Bowls and glasses ride on this mat through a busy restaurant, on a robot that can brake at up to 2.6 m/s². They must not slide.

The mat lies loose in a round tray. From the tray's centre, the flat floor reaches to 200.7 mm, where a rim 14 mm high begins. The rim has three gaps, 120 degrees apart and 52 mm wide at floor level, and the tray ends at 205 mm. In the middle of each gap the floor dips by up to 2 mm over a width of 24 mm, so that a finger can get under the mat. At least 10 mm of rim should remain above the mat.

Staff lift it out every day and put it in the dishwasher. Dishes may come hot from the oven pass. It touches plates, not food. We use 4,500 a year.

Braking at 2.6 m/s² asks for a friction of 2.6 / 9.81 = 0.27 under the dishes. Soft silicone should give more than that when clean, and it stands hot plates and the dishwasher. Compression moulding forms the flat sheet and its ribs in one pressing.

The disc is 394 mm across, 3.7 mm short of the rim all round. Silicone grows by about 0.027% per degree, so a mat 40 degrees warmer than the room, from the dishwasher or under hot plates, is 394 x 0.00027 x 40 = 4.3 mm wider, and the moulding tolerance can add some 2 mm. Together they take 6.3 mm of the 7.4 mm of room across. A disc of 400 mm would have only 1.4 mm of room; warm, it would be up to 4.9 mm too wide and buckle under the dishes. Three tongues, 48 mm wide, lie in the rim's gaps with 2 mm to spare on each side. They stop the mat from turning, and they end flush with the tray at 205 mm, over the finger dips.

The base is 2 mm thick. Ribs 6 mm wide and 0.8 mm high stand on a 9 mm pitch, so a wet dish rests on the ribs and the water has grooves to go to. They run in rings round two points and straight in the remaining field, and stop 4 mm from the edge. At 2.8 mm in all, the mat leaves 11 mm of rim.

The part in build123d (millimetres):

```python
"""Mat."""

from build123d import *

TRAY_D = 410
NOTCH_W = 54
NOTCH_ANGLES = (60, 180, 300)
MAT_D, MAT_T, RIB_PITCH, RIB_W, RIB_H = 394, 2, 9, 6, 0.8
RIB_FOCI, RIB_BORDER_Y = ((-160, -100), (105, -120)), -40  # the ribs ring two points, and run straight where X is negative and Y lies above the border
CUT, KEEP = Mode.SUBTRACT, Mode.INTERSECT


def round_corners(points):
    """Rounds the open sketch at those of the points that carry a radius as their third number."""
    for x, y, r in (p for p in points if len(p) == 3):
        fillet(vertices().sort_by_distance((x, y, 0))[0], r)


def outline(*points):
    """A polygon; a third number rounds that corner."""
    with BuildSketch() as sketch:
        Polygon(*[p[:2] for p in points], align=None)
        round_corners(points)
    return sketch.sketch if sketch.sketch.faces()[0].normal_at().Z > 0 else Sketch([-sketch.sketch.faces()[0]])


def ringed_ribs(focus, x0, x1, y1):
    """Ribs round a point, between X x0 and x1 and below Y y1."""
    with BuildSketch() as ribs:
        with Locations(focus):
            for k in range(40, 0, -1):
                Circle(k * RIB_PITCH + RIB_W)
                Circle(k * RIB_PITCH, mode=CUT)
        add(outline((x0, -MAT_D), (x1, -MAT_D), (x1, y1), (x0, y1)), mode=KEEP)
    return ribs.sketch


gap = (RIB_PITCH - RIB_W) / 2
with BuildPart() as mat:
    with BuildSketch():
        Circle(MAT_D / 2)
        with PolarLocations(MAT_D / 2, len(NOTCH_ANGLES), NOTCH_ANGLES[0] - 90):
            RectangleRounded(20, NOTCH_W - 6, 2)  # tongues
        Circle(TRAY_D / 2, mode=KEEP)
    extrude(amount=MAT_T)
    with BuildSketch(Plane.XY.offset(MAT_T)):
        add([ringed_ribs(RIB_FOCI[0], -MAT_D, -gap, RIB_BORDER_Y - gap), ringed_ribs(RIB_FOCI[1], gap, MAT_D, MAT_D)])
        with Locations(*[(-gap, RIB_BORDER_Y + gap + k * RIB_PITCH) for k in range(26)]):
            Rectangle(MAT_D, RIB_W, align=(Align.MAX, Align.MIN))
        Circle(MAT_D / 2 - 4, mode=KEEP)
    extrude(amount=RIB_H)

result = mat.part
```
